A care robot's wheel needs its centre covered, so that hair and bedding stay off the screw; service staff must get the cover off by hand or with a flat lever. Distances run outward from the wheel's mid-plane. The steel hub's round face, 90 mm across, lies at 12.5 mm. Its rim has a groove 1 mm deep from 7 to 10.5 mm, with free room round it out to 97 mm diameter, down to 6.5 mm. The M8 screw's head ends at 22.5 mm. Rollers 53 mm thick turn round the hub on a 150 mm circle. There are 160 wheels a year.

The cover has to clear a screw head and turning rollers, and grip a groove that is already there. Printed PA12 bends enough for snap fingers and needs no tool at 160 a year.

- The disc is 112 mm across. Its edge lies at 21 mm, where the rollers reach 18.5 mm, and its middle clears the screw by 2 mm.
- A ring of 78 to 84 mm diameter stands on the hub's face and takes the push of a palm.
- Three fingers, 15 mm wide and 2.5 mm thick, reach over the rim. Their beads catch 0.5 mm deep. Over 11.5 mm of length that bends them by 1.5 × 2.5 × 0.5 / 11.5² = 1.4%.
- While they spread, the fingers' tips still have about 0.15 mm of room outside.
- The disc overhangs the fingers, so a lever under its edge lifts it off.
- Five hollows, 0.8 mm deep, leave spokes on the face.

The part in build123d (millimetres):

```python
"""Hub cap."""

from functools import cache
from build123d import *

CUT, KEEP = Mode.SUBTRACT, Mode.INTERSECT


def turn(profile, at=Location(), mode=Mode.ADD):
    """Revolves a half section of (radius, z) points."""
    with BuildSketch(Plane.XZ) as half:
        Polygon(*profile, align=None)
    revolve(at * half.sketch, Axis(at.position, Plane(at).z_dir), mode=mode)


def outline(points):
    """A sketch through (u, v) corners; a third number rounds that corner."""
    with BuildSketch() as s:
        Polygon(*[p[:2] for p in points], align=None)
        for u, v, r in (p for p in points if len(p) == 3):
            fillet(s.vertices().sort_by_distance((u, v, 0))[0], r)
    return s.sketch


HUB_Z = (-30, 12.5)


@cache
def make_hub_cap():
    """Three fingers catch 0.5 deep in the hub's groove. A palm pushes it on, and a lever under its rim takes it off, for the wheel's screw."""
    with BuildPart() as fingers:
        turn([(45.2, 22), (45.2, 10.8), (44.5, 9.7), (44.5, 9.3), (45.2, 7.2), (47.7, 7.2), (47.7, 22)])
        with BuildSketch():
            with PolarLocations(45, 3, 36):
                Rectangle(10, 15)
        extrude(amount=25, mode=KEEP)
    sector = outline([(12, 0, 5), (60, -28), (60, 28)])
    with BuildPart() as hollows:  # 0.8 deep, between five spokes
        turn([(0, 26.2), (20, 25.7), (56, 22), (56, 28), (0, 28)])
        with BuildSketch():
            with PolarLocations(0, 5):
                add(sector)
        extrude(amount=28, mode=KEEP)
    with BuildPart() as cap:
        turn([(0, 27), (20, 26.5), (54, 23), (56, 21), (42, 21), (42, HUB_Z[1]), (39, HUB_Z[1]), (39, 21.5), (18, 24), (0, 24.5)])
        add(fingers.part)
        add(hollows.part, mode=CUT)
    return cap.part


result = make_hub_cap()
```
